A drone lands on two tubular skids. At each of its four legs a piece is needed that fixes the skid to the leg; that makes 2,000 a year.

Datum: the skid's axis, which runs horizontally, 6.5 mm above the floor.
- Skid: aluminium tube, 8 mm outside, 2 mm wall. It is slid in lengthwise and must then neither turn nor shift, yet come out for replacement. Its rubber feet, 7 mm across, are pushed in from below afterwards and pulled out first.
- The leg is a 2 mm plate standing square to the skid, which passes through an 8.2 mm cut, open below, in the leg's foot. So the piece cannot swing on its one screw. The piece lies flat on the leg's inner face.
- An M3 x 14 screw passes through the leg 12.5 mm above the datum, then through the piece, into the tapped end of a 5 mm cross rod. The rod is cut to suit.
- Load: 11 N upward standing, about 33 N in a firm landing.
- Grit and grass; the underside should stay off the ground.

The skid must slide in, lock and come out again. I mill a 6 mm thick block of 6061 with an 8.1 mm bore and lock the tube with an M3 set screw from the side. A split clamp would need a longer screw and a slot, for a small load.

The block ends 3 mm below the skid's axis, so the bore is open underneath. The opening is 5.4 mm wide and the 8 mm tube cannot drop out. The tube stands 1 mm proud, and grit meets it before the block.

The block is 17 mm wide at the bore but shifted 1 mm toward the set screw. That side has about 5.4 mm of thread; the other keeps 3.4 mm of wall.

Above the bore it narrows to the 3.2 mm hole for the leg's screw, with 3.4 mm of metal over it. At 6 mm thick, the M3 x 14 screw still enters the rod by 6 mm.

The part in build123d (millimetres):

```python
"""Skid clamp. Its origin is on the skid's axis, which runs along z; y points up, and the set screw comes from +x. The bore is open below, where the skid stands out."""

from build123d import *

M3, M3_CLEAR = 3, 3.2
SKID_X = 180
SKID_Z = 6.5
RODS = [(106, 245), (149, 170), (SKID_X, 19)]
CLAMP_W, CLAMP_T, CLAMP_FOOT, CLAMP_TOP, CLAMP_BORE = 17, 6, 3.5, 24, 8.1
CLAMP_OFFSET = 1  # more metal on the side of the set screw
UP = (Align.CENTER, Align.CENTER, Align.MIN)


def outline(corners):
    """A sketch from corners (x, y, radius[, radius of the arc to the next corner]), anticlockwise."""
    with BuildSketch() as sketch:
        with BuildLine():
            for a, b in zip(corners, corners[1:] + corners[:1]):
                RadiusArc(a[:2], b[:2], -a[3]) if len(a) > 3 else Line(a[:2], b[:2])
        make_face()
        for x, y, radius, *_ in corners:
            if radius:
                fillet(sketch.vertices().sort_by_distance((x, y, 0))[0], radius)
    return sketch.sketch


def clamp_blank():
    low, shoulder, high = CLAMP_FOOT - SKID_Z, CLAMP_T, CLAMP_TOP - SKID_Z
    left, right = CLAMP_OFFSET - CLAMP_W / 2, CLAMP_OFFSET + CLAMP_W / 2
    with BuildPart() as blank:
        extrude(outline([(left, low, 1), (right, low, 1), (right, shoulder, 4), (4.5, high, 4), (-4.5, high, 4), (left, shoulder, 4)]), amount=CLAMP_T)
    return blank.part


with BuildPart() as clamp:
    add(clamp_blank())
    Hole(CLAMP_BORE / 2)
    with Locations((0, RODS[2][1] - SKID_Z)):
        Hole(M3_CLEAR / 2)
    with Locations(Plane((0, 0, CLAMP_T / 2), z_dir=(1, 0, 0))):
        Cylinder(M3 / 2, CLAMP_W, align=UP, mode=Mode.SUBTRACT)

result = clamp.part
```
